In the pivots of a robot arm, a ring on a 39.98 mm pin fills the space between a tapered bearing's inner ring, 40 mm in bore, and the fork plate beside it. That space is 17.2 mm long, and the pin's end screws must close the last 0.2 mm and then clamp the stack with about 40 kN; the first 7 mm from the bearing lie under a lip seal for a 50 mm shaft. The hub slides sideways into its fork with the rings already in place, the joint swings slowly in carton dust, and 2,250 rings are needed a year.

The ring is both a strut and the surface that the seal rubs on. Hence C45, turned all over: it bears the clamping, and its outside can be made smooth and round.

The seal fixes the outside at 50 mm. The bore is 40.1 mm, which slips over the pin while the ring stays nearly central under the lip. A length of 17 mm leaves the 0.2 mm that the screws take up.

Outside, the end toward the fork is tapered to 47 mm over 1.5 mm, so that the hub finds its way between the plates without catching. The bore opens by 1 mm at the same end, to lead the pin in. That end has the smallest face: 40,000 / (π/4 × (47² − 41.1²)) = 98 MPa, well within the steel. The other end stays flat and full, to press squarely on the bearing. It has no taper to open the seal, and its 50 mm edge would cut or fold the lip if it were pushed through. So the ring is set on the bearing first, and the seal is then pressed into the hub over the ring's tapered end.

The model, in CadQuery:

```python
"""Pivot spacer."""

import cadquery as cq

PIN_D = 40
SPACER_D = 50
SPACER_L = 17

result = (
    cq.Workplane("XY")
    .circle(SPACER_D / 2)
    .circle((PIN_D + 0.1) / 2)
    .extrude(SPACER_L)
    .faces(">Z")
    .edges(cq.selectors.RadiusNthSelector(1))
    .chamfer(1.5)
    .faces(">Z")
    .edges(cq.selectors.RadiusNthSelector(0))
    .chamfer(0.5)
)
```
